A toy robot rolls on wheels hidden in its boots, and this is the inner half of the right one, from the sole to the knee. Take the leg's mid-plane, where the outer half joins, and the floor under the drive axle as datums, with places given as distance behind the axle and height. The 2.5 mm axle (0, 12.5) ends 21 mm in and turns a 25 by 11 mm wheel; a 13 by 10 mm roller turns on a fixed 2 mm pin, 20 mm long (46, 6.5); the gearbox stands on a 3 mm peg with its shoulder 18.5 mm in (38.5, 15). The thigh's tongue turns at the knee (19, 89) and reaches 12 mm in, and a leg link's 3.5 mm pin (33.5, 89) pulls with 57 N when a child pushes 10 N at the sole. The outer half offers screw bosses of 4.6 mm at the knee, (12.5, 51), (-17.5, 15) and (49, 27), and a slot at (17.5, 71.2) for the motor's two leads, which this half must shut; 200,000 a year.

Nothing asks for movement between shin and foot, so I mould both as one ABS shell. That saves a joint and keeps wheel, roller and knee in line. The walls are 1.8 mm, and the mould opens sideways, along every shaft.

Each shaft gets a blind socket on a post from the wall: 2.7 mm for the turning axle, 2.15 mm for the roller's pin, 3.15 mm for the gearbox's peg. Closing the boot traps them all, and none needs a clip. The sole is 3 mm off the floor and open round wheel and roller. A small skid at the toe, 1.2 mm off the floor, catches the robot if it tips forward.

At the knee a round ear, 19 mm across, covers the tongue with 0.2 mm to spare. Its hollow screw post is also the pivot, so no separate pin is bought. The link's pin sits in a 3.65 mm socket in a spur behind the knee. All four screws go in from this side, where the other leg hides them.

The model, in CadQuery:

```python
"""Right boot inner. X runs backward from the knee, which is 19 mm behind the axle, Y up from the floor, and Z from the leg's mid-plane toward the other leg."""

import math
import cadquery as cq

WALL = 1.8
DRAFT = 1.5
CORE_DRAFT = 0.7
PLAY, CLOSE_PLAY = 0.2, 0.15  # on the diameter; the second at the pivots that keep the robot upright
REACH = 60  # further than any shell is deep
CLEAR_D = 2.5
BOSS_D, TOWER_D, WELL_D, SEAT_T, SPIGOT = 4.6, 7.4, 4.9, 1.6, 0.8
KNEE = (0, 89)
ANKLE = (11, 33)
LINK_BACK = 14.5
LINK_T = 3.6
LINK_PIN_D = 3.5
LINK_FOOT = (KNEE[0] + LINK_BACK, KNEE[1])
TONGUE = 12  # how far the thigh's tongue reaches to the inner side
KNEE_EAR_D, KNEE_EAR = 19, 20.5
ANKLE_D, ANKLE_FACE = 22, 25
SOLE_Z = 3
SHIN_ROWS = [(27, -8.5, 30, 21), (37, -10, 30.5, 21.5), (50, -12.5, 28.5, 21), (62, -15.5, 24.5, 20),
             (72, -19, 19, 18.5), (81.5, -22.5, 12.5, 18), (86, -20, 9.5, 17)]  # height, front, back, inner
SHIN_SHAPE = [(0.012, 0.56, 0.15), (0.2, 0.95, 0.15), (0.5, 1.02, 0.4), (0.8, 0.96, 0.15), (0.985, 0.52, 0.15)]
FOOT_ROWS = [(SOLE_Z, -29.5, 37, 24), (5.5, -38.5, 38.5, 25), (10.5, -44, 39, 25.2), (19, -44.2, 38, 24.8), (24.5, -42, 37, 23.8),
             (29.5, -35, 35.5, 21.5), (33.5, -23, 33, 17)]  # height, toe, heel, inner
FOOT_SHAPE = [(0.02, 0.48, 0.15), (0.1, 0.75, 0.25), (0.29, 0.96, 0.4), (0.6, 1, 0.4), (0.92, 1, 0.45), (0.99, 0.58, 0.4)]
FOOT_BAND = [(-26, 38), (-25.5, 27.5, 3), (-20, 23.5, 6), (-11, 23, 8), (-4, 16.5, 2), (27, 16.5, 2), (31.5, 24, 3), (42, 26), (42, 14.5), (32, 13.5, 1.5),
             (29, 9, 1.5), (-11.5, 9, 2), (-16, 17.5, 6), (-26, 18.5, 6), (-31.5, 25, 4), (-31.5, 38)]
INSTEP, INSTEP_HALF = [(-21.8, 27), (-16, 41.5, 5), (-3, 44), (-2, 27)], 10
INSTEP_FLANK = {9: [(-19.5, 29), (-14.5, 40), (-4, 40), (0, 29)], 20: [(-13.5, 30), (-12, 32.5), (-5, 32.5), (-2, 30)]}  # outlines at two depths
INSTEP_HOLLOW = {7: [(-17.5, 27), (-13.6, 38.8), (-2, 38.8), (-2, 27)], 18: [(-12.5, 27.3), (-11.3, 31.6), (-3, 31.6), (-3, 27.3)]}
HEEL_GROOVE, HEEL_GROOVE_DEPTH = (25.2, 33.8, 36, 37), 2.2
CALF_PANEL = [(0.5, 65, 1), (4.4, 54, 1), (14, 49.5, 1), (17.5, 52, 1), (10, 68.5, 1)]
SPUR, SPUR_HALF = [(6, 91), (14, 94.5, 1), (21, 95.5, 1), (21, 86, 14), (16.5, 77.5, 1), (9, 80)], 14
SKID = [(-38.5, 6.2), (-38, 1.2, 0.6), (-34.5, 1.2, 1), (-33.5, 4.8)]
BOOT_GRIP = (-2.2, 69, -0.8, 73.4)  # the motor's leads are pushed into the outer half's slot, and the inner half shuts it
BOOT_SCREWS = [KNEE, (-6.5, 51), (-36.5, 15), (30, 27)]
KNEE_MOUTH = [(-16, 104), (-16, 74), (8, 74), (12, 82, 2), (19, 84, 2), (19, 104)]
AXLE = (-19, 12.5)
WHEEL_W = 11
AXLE_D, AXLE_HALF = 2.5, 21
ROLLER = (27, 6.5)
ROLLER_W = 10
PIN_D = 2
ROLLER_PIN_L = 20
GEARBOX_PEG, GEARBOX_PEG_D, GEARBOX_HALF = (19.5, 15), 3, 18.6
PIN_SPARE = 0.6


def slope(degrees):
    return math.tan(math.radians(degrees))


def oblong(x0, y0, x1, y1, radius=0):
    return [(x0, y0, radius), (x1, y0, radius), (x1, y1, radius), (x0, y1, radius)]


def contour(outline, z=0, inset=0):
    """The outline as a wire at height z, each side moved in by inset."""
    points = [cq.Vector(x, y, z) for x, y, *_ in outline]
    hand = math.copysign(1, sum(a.cross(b).z for a, b in zip(points, points[1:] + points[:1])))
    ways = [(b - a).normalized() for a, b in zip(points, points[1:] + points[:1])]
    turns = [math.atan2(ways[k - 1].cross(way).z, ways[k - 1].dot(way)) for k, way in enumerate(ways)]
    points = [p + (cq.Vector(-way.y, way.x, 0) + way * math.tan(turn / 2)) * (hand * inset) for p, way, turn in zip(points, ways, turns)]
    sides = [(b - a).Length for a, b in zip(points, points[1:] + points[:1])]
    radii = [max(c[2] - inset * hand * math.copysign(1, turn), 0.25) if c[2:] and c[2] else 0 for c, turn in zip(outline, turns)]
    wants = [r * abs(math.tan(turn / 2)) for r, turn in zip(radii, turns)]
    shares = [min(1, 0.94 * side / (want + after + 1e-9)) for side, want, after in zip(sides, wants, wants[1:] + wants[:1])]
    backs = [want * min(shares[k - 1], shares[k]) for k, want in enumerate(wants)]
    edges = []
    for k, (p, way, back) in enumerate(zip(points, ways, backs)):
        after = (k + 1) % len(points)
        if back:
            edges.append(cq.Edge.makeTangentArc(p - ways[k - 1] * back, ways[k - 1], p + way * back))
        edges.append(cq.Edge.makeLine(p + way * back, points[after] - way * backs[after]))
    return cq.Wire.assembleEdges(edges)


def pad(outline, *levels):
    """A solid that rises through the levels (height, inset) of one outline."""
    return cq.Solid.makeLoft([contour(outline, z, inset) for z, inset in levels], True)


def prism(outline, z0, z1, draft=DRAFT, true_at=None, grow=0):
    """The outline from z0 to z1, narrowing upward by the draft (widening, if that is negative)."""
    true_at = z0 if true_at is None else true_at
    return pad(outline, *[(z, (z - true_at) * slope(draft) - grow) for z in (z0, z1)])


def turned(profile, at):
    """A solid of revolution through the profile (radius, height), closed along its axis."""
    corners = [(0, profile[0][1])] * bool(profile[0][0]) + list(profile) + [(0, profile[-1][1])] * bool(profile[-1][0])
    upright = cq.Location((0, 0, 0), (0, 0, 1), 37) * cq.Location((0, 0, 0), (1, 0, 0), 90)
    section = cq.Face.makeFromWires(contour(corners).moved(upright))
    return cq.Solid.revolve(section, 360, cq.Vector(0, 0, 0), cq.Vector(0, 0, 1)).translate(cq.Vector(*at, 0))


def peg(at, d, z0, z1, draft=CORE_DRAFT):
    """A round of diameter d at z0 that narrows upward by the draft."""
    return turned([(d / 2, z0), (d / 2 - (z1 - z0) * slope(draft), z1)], at)


def blend(rows, count):
    """Rows at even steps on curves that pass through the given ones and never overshoot them."""
    steps = [math.hypot(b[0] - a[0], max(abs(v - u) for u, v in zip(a[1:], b[1:]))) for a, b in zip(rows, rows[1:])]
    rates = [[(v - u) / h for u, v in zip(a, b)] for a, b, h in zip(rows, rows[1:], steps)]
    leans = [rates[0], *([2 * p * q / (p + q) if p * q > 0 else 0 for p, q in zip(a, b)] for a, b in zip(rates, rates[1:])), rates[-1]]
    runs, out = [sum(steps[:k]) for k in range(len(steps) + 1)], []
    for i in range(count):
        s = i * runs[-1] / (count - 1)
        k = min(sum(run <= s for run in runs) - 1, len(steps) - 1)
        t, h = (s - runs[k]) / steps[k], steps[k]
        out.append([(1 + 2 * t) * (1 - t) ** 2 * a + t * (1 - t) ** 2 * h * p + t * t * (3 - 2 * t) * b + t * t * (t - 1) * h * q
                    for a, b, p, q in zip(rows[k], rows[k + 1], leans[k], leans[k + 1])])
    return out


def sunk(rows, inset):
    """The rows of the surface that lies inset under the given one (over it, if negative)."""
    fine = blend(rows, 61)
    first, last, out = rows[0][0] + inset, rows[-1][0] - inset, []
    for a, row, b in zip(fine[:1] + fine, fine, fine[1:] + fine[-1:]):
        steep = [min(math.hypot(1, (b[i] - a[i]) / (b[0] - a[0])), 3) for i in (1, 2, 3)]
        out.append([row[0], row[1] + inset * steep[0], row[2] - inset * steep[1], row[3] - inset * steep[2]])
    kept = [row for row in out[::3] if first + 0.05 < row[0] < last - 0.05]
    for place in (first, last):
        k = min(max(sum(row[0] <= place for row in out), 1), len(out) - 1)
        share = min(max((place - out[k - 1][0]) / (out[k][0] - out[k - 1][0]), 0), 1)
        kept.append([place, *(u + (v - u) * share for u, v in zip(out[k - 1][1:], out[k][1:]))])
    return sorted(kept)


def soft_curve(poles):
    """The smooth curve of parabolas that touches each inner side of the poles' polygon at its middle."""
    inner = list(zip(poles[1:-2], poles[2:-1]))
    points = [poles[0], *((a + b) * 0.5 for a, b in inner), poles[-1]]
    tangents = [(poles[1] - poles[0]) * 2, *(b - a for a, b in inner), (poles[-1] - poles[-2]) * 2]
    return cq.Edge.makeSpline(points, tangents=tangents, parameters=[float(k) for k in range(len(points))], scale=False)


def limb(rows, shape, inset=0, below=1.0, count=12):
    """Half of a sculpted body, lofted through its rows along Y, with draft on its sides and ends. It reaches a little below the parting."""
    rows, wires = blend(sunk(rows, inset) if inset else rows, count), []
    below += 0.5 * inset + 0.3 * abs(inset)
    for k, (place, u0, u1, high) in enumerate(rows):
        def spot(share, z):
            u = u0 + (u1 - u0) * share + (1 - 2 * share) * z * slope(DRAFT)
            t = place + (1 - 2 * k / (count - 1)) * z * slope(DRAFT)
            return cq.Vector(u, t, z)
        corners = [spot(0, -below), *(spot(share, high * rise) for share, rise, _ in shape), spot(1, -below)]
        poles = [corners[0]]
        for before, corner, after, (_, _, soft) in zip(corners, corners[1:], corners[2:], shape):
            poles += [corner + (before - corner) * soft, corner, corner + (after - corner) * soft]
        poles.append(corners[-1])
        wires.append(cq.Wire.assembleEdges([soft_curve(poles), cq.Edge.makeLine(corners[-1], corners[0])]))
    return cq.Solid.makeLoft(wires)


def engraving(outline, floor, z0, z1):
    """A groove or field that is sunk into a shell down to the given surface."""
    return prism(outline, z0, z1, -CORE_DRAFT, (z0 + z1) / 2).cut(floor)


def bore(at, d, z, depth):
    """A drafted hole with a lead-in that goes up from height z."""
    return turned([(d / 2 + 0.35, z - 0.1), (d / 2, z + 0.25), (d / 2 - depth * slope(0.55), z + depth)], at)


def socket(at, d, z, depth):
    """A boss down to height z with a bore for a shaft or peg; left standing in the inside."""
    return peg(at, d + 3, z, REACH, -CORE_DRAFT).cut(bore(at, d, z, depth))


def rib(x0, y0, x1, y1, z):
    """A rib that hangs from a shell down to height z; left standing in the inside."""
    return prism(oblong(x0, y0, x1, y1), z, REACH / 2 + 3, -0.55)


def tower(at, z):
    """The hollow post that meets a boss at height z and takes its end in a socket; left standing in the inside."""
    return peg(at, TOWER_D, z - SPIGOT, REACH, -CORE_DRAFT).cut(bore(at, BOSS_D + PLAY, z - SPIGOT, SPIGOT))


def well(at, z):
    """The counterbore and clearance hole down a tower that meets its boss at height z; sunk from the outside."""
    seat = z + SEAT_T
    return turned([(CLEAR_D / 2, z - 0.1), (CLEAR_D / 2, seat), (WELL_D / 2, seat), (WELL_D / 2 + (REACH - seat) * slope(0.55), REACH)], at)


def stock(at, z):
    """Material for a boss or tower that reaches past the parting, down to height z; added to the outside."""
    return peg(at, TOWER_D + 2, z - 2, -0.2, 0)


def ear(at, d, z0, z1, dish_d, dish):
    """A round ear with a bevelled rim and a dished face."""
    return turned([(d / 2, z0), (d / 2 - 0.2, z1 - 1.9, 1), (d / 2 - 1.4, z1, 0.6), (dish_d / 2, z1, 0.4), (dish_d / 2 - 0.4, z1 - dish)], at)


def shin_skin(inset=0):
    return limb(SHIN_ROWS, SHIN_SHAPE, inset, count=14)


def foot_skin(inset=0):
    return limb(FOOT_ROWS, FOOT_SHAPE, inset, below=1.3, count=16)


def boot_form():
    """Shin and foot in one, with the screw wells."""
    gap = TONGUE + PLAY
    shin = shin_skin().cut(
        engraving(CALF_PANEL, shin_skin(0.7), -3, 28),
        engraving(oblong(*HEEL_GROOVE), shin_skin(HEEL_GROOVE_DEPTH), -3, 28),
    )
    outside = (
        cq.Workplane(obj=foot_skin())
        .cut(engraving(FOOT_BAND, foot_skin(0.5), -3, 32))
        .union(shin)
        .union(pad(INSTEP, (-0.8, 0), (INSTEP_HALF - 1.5, 0.4), (INSTEP_HALF, 1.6)))
        .union(cq.Solid.makeLoft([contour(outline, z) for z, outline in INSTEP_FLANK.items()]))
        .union(pad(SPUR, (-0.9, 0), (SPUR_HALF - 2, 0.5), (SPUR_HALF, 2.2)))
        .union(prism(SKID, -0.5, 1.3))
        .union(peg(ANKLE, ANKLE_D + 6, 17, ANKLE_FACE - 1.6, 14))
        .union(ear(ANKLE, ANKLE_D + 2.6, 18, ANKLE_FACE, 14.5, 1.4))
        .cut(peg(KNEE, KNEE_EAR_D - 4, KNEE_EAR - 1.5, REACH, 0))
        .union(ear(KNEE, KNEE_EAR_D, gap - 1, KNEE_EAR, 11, 0.8))
        .union(peg(KNEE, TOWER_D + 1.5, -0.7, gap, 0))
    )
    for at in BOOT_SCREWS:
        outside = outside.union(stock(at, 0))
    for at in BOOT_SCREWS:
        outside = outside.cut(well(at, 0))

    heel = prism(oblong(*HEEL_GROOVE), -6, 28, -CORE_DRAFT, 12, WALL - 0.3).cut(shin_skin(HEEL_GROOVE_DEPTH + WALL))
    mouth = prism(KNEE_MOUTH, -1, gap).cut(prism(oblong(9.2, 70, 30, 100), SPUR_HALF - 2.2, REACH, -DRAFT))
    inside = (
        cq.Workplane("XY", origin=(-300, -300, -80))
        .box(600, 700, 80, centered=False)
        .union(foot_skin(WALL))
        .union(shin_skin(WALL).cut(heel))
        .union(pad(INSTEP, (-1, WALL), (INSTEP_HALF - WALL, WALL + 0.6)))
        .union(cq.Solid.makeLoft([contour(outline, z) for z, outline in INSTEP_HOLLOW.items()]))
        .union(peg(ANKLE, ANKLE_D - 1, 10, ANKLE_FACE - 1.4 - WALL, 4))
        .union(peg(KNEE, KNEE_EAR_D - 2 * WALL, gap - 2, KNEE_EAR - 0.8 - WALL, 6))
        .union(mouth)
        .union(prism(oblong(AXLE[0] - 11.3, -3, AXLE[0] + 11.3, 8), -1, WHEEL_W / 2 + 0.8))
        .union(prism(oblong(ROLLER[0] - 7.3, -3, ROLLER[0] + 7.3, 9), -1, ROLLER_W / 2 + 0.4))
    )
    for at in BOOT_SCREWS:
        inside = inside.cut(tower(at, 0))
    x, y = BOOT_SCREWS[1]
    inside = (
        inside.cut(rib(x - 8, y - 3, x - 2.7, y + 3, 0.1))
        .cut(rib(*BOOT_GRIP, 0.05))
        .cut(socket(LINK_FOOT, LINK_PIN_D + CLOSE_PLAY, LINK_T / 2 + PLAY, SPUR_HALF - 4))
        .cut(socket(AXLE, AXLE_D + PLAY, GEARBOX_HALF, AXLE_HALF - GEARBOX_HALF + PLAY))
        .cut(socket(GEARBOX_PEG, GEARBOX_PEG_D + 0.15, GEARBOX_HALF, 2.8))
        .cut(socket(ROLLER, PIN_D + 0.15, ROLLER_W / 2 + 0.3, (ROLLER_PIN_L + PIN_SPARE - ROLLER_W) / 2 - 0.3))
    )
    return outside, inside


outside, inside = boot_form()
result = outside.cut(inside)
```
